At each end of a climbing carriage a guard closes the gap between the rail and the carriage's chassis, to keep fingers and slag from the pinion. Measured from the rail's face and centre line, the chassis lies 36 mm up. A rack fills the space from 11.7 mm left to 1 mm right, 9.5 mm high, and slides past. Screw heads 9.5 mm wide and 3.7 mm high stand on the rail, 45 mm to either side. The carriage is laid on 4 mm to the right, and then slid left into place. The only fixed support is the end of a bar 25.4 mm wide, centred 70 mm to the right; the bar on the left moves sideways. The guard also has to hold the carriage level on the rail while its side clamp is closed by hand, with up to 200 N resting on it. At the upper end it carries an M10 x 1 locking plunger 70 mm left and 20 mm up, and an M8 eye bolt passes into the fixed bar 70 mm right and 15 mm up. Make one shape for both ends: 300 a year.

Everything this guard does happens in one plane, so it is a flat laser-cut plate of 3 mm mild steel, painted, without a bend.

It is 165 mm wide and its back edge bears on the chassis. The lower edge stays 5 mm off the rail, except at two pads 12 mm wide that come down to 0.5 mm. They clear the rail in travel, and catch the carriage when it is laid on. Even on the 8 mm flat of one pad, 200 N is only about 8 MPa.

A notch passes the rack with 2.5 mm above it, 3 mm at the teeth and 6 mm behind. Two 4.5 mm screw holes, 14 mm apart, fix the plate to the right-hand bar only, so the left bar stays free to move.

The plunger's hole is tapped M10 x 1: the fine pitch gives three turns in 3 mm, and a nut locks it. Both guards get the plunger and eye holes, which saves a second drawing.

CAD program (build123d, mm):

```python
"""Pinion guard. In (x, h): x from the rail's centre line, h from the steel wall behind the rail, so that the rail's face lies at h = 107.
It keeps fingers and slag from the climbing pinion, and its notch passes over the rack. Its back bears on the chassis, and its two pads,
laid on the rail, bring the carriage's grooved rollers within 0.5 mm of the height of the rods in the rail's sides, on which they run.
The guard at the upper end carries the locking plunger (the catch) and the eye bolt."""

from collections import namedtuple
from build123d import *

INCH = 25.4
FRONT = (0, 0, 1)
BACK = (0, 0, -1)
ON_BASE = (Align.CENTER, Align.CENTER, Align.MIN)
UNDER = (Align.CENTER, Align.CENTER, Align.MAX)
PIPE_D, INLET_D = 9.73, 12  # G1/8 pipe thread; M12 x 1.25 union of 6.3 mm gas hose (GOST 1078)
PITCH = {3: 0.5, 4: 0.7, 5: 0.8, 6: 1, 8: 1.25, 10: 1.5, 22: 1.5, PIPE_D: 0.907, INLET_D: 1.25}
CLEAR = {3: 3.4, 4: 4.5, 5: 5.5, 6: 6.6, 8: 9}
LEAD_IN, POINT = 0.3, 0.3  # chamfer at tapped and reamed mouths; a drill's point for each mm of diameter
RAIL_T = 18
RAIL_BACK = 89
RAIL_FACE = RAIL_BACK + RAIL_T
ROD_X = 56
MODULE = 1
RACK_W, RACK_T = INCH / 2, INCH * 3 / 8
RACK_BACK = MODULE - RACK_W
ROLLER_REACH = 14
CHASSIS_H = 143
BAR_W = INCH
BAR_X = ROD_X + ROLLER_REACH
CATCH_H = 127
CATCH_PITCH = 1
EYE_H = 122  # the carriage's own tether eye
GUARD_T, GUARD_LOW, GUARD_SCREWS, GUARD_SCREW_H, PAD_X, PAD_GAP = 3.04, 112, (-7, 7), 135, (24, 36), 0.5


def on_z(z, points):
    return [(a, b, z) for a, b in points]


Holes = namedtuple("Holes", "kind d at way depth blind sink pitch", defaults=(False, None, None))
GUARD_HOLE = Holes("tap", 10, [(-BAR_X, CATCH_H, GUARD_T)], BACK, GUARD_T, pitch=CATCH_PITCH)


def core(d, pitch=None):
    """The tap drill for a thread."""
    return round(d - (pitch or PITCH[d]) + 0.01, 1)


def drill(*table):
    """Cuts a hole table into the part that is being built."""
    for holes in table:
        r, depth, sunk = holes.d / 2, holes.depth, dict(align=UNDER, mode=Mode.SUBTRACT)
        planes = [Plane(p, z_dir=-Vector(holes.way)) for p in holes.at]
        with Locations(*(p.offset(0.5) for p in planes)):
            Cylinder(r, depth + 0.5, **sunk)
        with Locations(*planes):
            if holes.kind == "countersunk":
                Cone(r, holes.sink / 2, holes.sink / 2 - r, **sunk)
            elif holes.sink:
                Cylinder(holes.sink[0] / 2, holes.sink[1], **sunk)
            if holes.kind in ("tap", "ream") and depth > 2:
                Cone(r, r + LEAD_IN, LEAD_IN, **sunk)
            if holes.blind and holes.kind != "flat":
                if holes.kind == "tap":
                    r, depth = core(holes.d) / 2, depth + 2.5 * PITCH[holes.d]
                elif holes.kind == "ream":
                    r, depth = round(holes.d - 0.2, 1) / 2, depth + 1
                Cylinder(r, depth, **sunk)
                with Locations((0, 0, -depth)):
                    Cone(0, r, 2 * r * POINT, **sunk)


def rounded(corners, plane=Plane.XY):
    """A polygon of (a, b) or (a, b, corner radius)."""
    with BuildSketch(plane) as sketch:
        turn = sum(p[0] * q[1] - p[1] * q[0] for p, q in zip(corners, corners[1:] + corners[:1]))
        Polygon(*(c[:2] for c in corners[::1 if turn > 0 else -1]), align=None)
        for a, b, radius in (c for c in corners if len(c) > 2):
            fillet(sketch.vertices().sort_by_distance((a, b, 0))[0], radius)
    return sketch.sketch


def rounds(d, z, at=((0, 0),), mode=Mode.ADD):
    """Upright cylinders between two z in the part that is being built."""
    with Locations(*on_z(min(z), at)):
        Cylinder(d / 2, abs(z[1] - z[0]), align=ON_BASE, mode=mode)


CUT = Mode.SUBTRACT

right, notch, sole = BAR_X + BAR_W / 2, (RACK_BACK - 6, MODULE + 3, RAIL_FACE + RACK_T + 2.5), RAIL_FACE + PAD_GAP
pad = [(PAD_X[0], GUARD_LOW, 1), (PAD_X[0], sole, 2), (PAD_X[1], sole, 2), (PAD_X[1], GUARD_LOW, 1), (right, GUARD_LOW, 2), (right, CHASSIS_H, 2)]
with BuildPart() as guard:
    extrude(rounded([(notch[0], GUARD_LOW, 1), (notch[0], notch[2], 1), (notch[1], notch[2], 1), (notch[1], GUARD_LOW, 1),
                     *pad, *((-x, h, r) for x, h, r in pad[::-1])]), GUARD_T, dir=FRONT)
    rounds(CLEAR[4], (0, GUARD_T), [(BAR_X + x, GUARD_SCREW_H) for x in GUARD_SCREWS], CUT)
    rounds(CLEAR[8], (0, GUARD_T), [(BAR_X, EYE_H)], CUT)
    drill(GUARD_HOLE)

result = guard.part
```
